An upright steel arch, 12 mm thick, stands on a base plate and carries a lifter. Each of its side edges needs a brace, which also holds a handle arm and an air distributor. Datum: the base's top, at the arch's mid-plane.

1. The arch's edge is straight up to 303 mm. The base reaches 68 mm forward and back, and 13 mm outward from that edge.
2. The handle arm lies on the outer face, on two M10 bolts 28 mm forward, at heights of 24 and 60 mm.
3. The arm brings up to 490 N downward, 560 mm forward of the datum.
4. The distributor, 25 mm thick, lies on the outer face with two M5 x 30 screws, 18 mm forward and back, at 120 mm.
5. The same piece should fit both sides.
6. 120 a year.

The brace is a plate set square to the arch and welded to its edge and to the base. I cut it by laser from 8 mm S235, which leaves 5 mm of the base outside it for a weld.

It is 110 mm wide at the foot and tapers to 24 mm at 288 mm, because the bending falls off upward. It ends just below the point where the arch's edge starts to curve. At the foot, 490 N x 560 mm = 274 N m on 16.1 cm³ is 17 MPa, so the width serves stiffness.

The arm's bolts take 490 x 532 / 36 = 7.2 kN each as a couple, in 11 mm holes with 12 mm or more of metal to the sloping edge. The M5 threads are tapped after welding. All holes go right through, so one piece serves left and right.

The part in FreeCAD (millimetres):

```python
"""Cheek: the brace, drawn lying flat. x runs forward from the arch's mid-plane, y up from the base's top, z through the thickness.
ARM_BOLT_Z and CHEEK_MANIFOLD_Z count from 230 below the base's top."""

import FreeCAD as App
import Part
from FreeCAD import Vector

SIDES = (-1, 1)
M5_D = 5
M10_CLEAR = 11
BEAM = 70
BEAM_Z = 175
BEAM_TOP = BEAM_Z + BEAM / 2
FLANGE_T = 10
BASE_TOP = BEAM_TOP + 2 * FLANGE_T
CHEEK_T, CHEEK_H, CHEEK_FOOT, CHEEK_TIP = 8, 288, 110, 24
ARM_BOLT_Y, ARM_BOLT_Z, ARM_BOLTS = -28, 272, 36
MANIFOLD_SCREW_Z = 8
CHEEK_MANIFOLD_Z = 342
CHEEK_MANIFOLD_SCREWS = 36

outline = Part.makePolygon([
    Vector(-CHEEK_FOOT / 2, 0, 0),
    Vector(CHEEK_FOOT / 2, 0, 0),
    Vector(CHEEK_TIP / 2, CHEEK_H, 0),
    Vector(-CHEEK_TIP / 2, CHEEK_H, 0),
    Vector(-CHEEK_FOOT / 2, 0, 0),
])
cheek = Part.Face(outline).extrude(Vector(0, 0, CHEEK_T))
tip_corners = [
    e for e in cheek.Edges
    if abs(e.CenterOfMass.y - CHEEK_H) < 0.01 and abs(e.CenterOfMass.z - CHEEK_T / 2) < 0.01
]
cheek = cheek.makeFillet(4, tip_corners)

holes = []
for s in SIDES:
    arm_bolt = Vector(-ARM_BOLT_Y, ARM_BOLT_Z - BASE_TOP + s * ARM_BOLTS / 2, -1)
    holes.append(Part.makeCylinder(M10_CLEAR / 2, CHEEK_T + 2, arm_bolt))
    # tapped right through, at the thread's full diameter
    manifold_screw = Vector(s * CHEEK_MANIFOLD_SCREWS / 2, CHEEK_MANIFOLD_Z + MANIFOLD_SCREW_Z - BASE_TOP, -1)
    holes.append(Part.makeCylinder(M5_D / 2, CHEEK_T + 2, manifold_screw))

result = cheek.cut(holes)
Part.show(result)
```
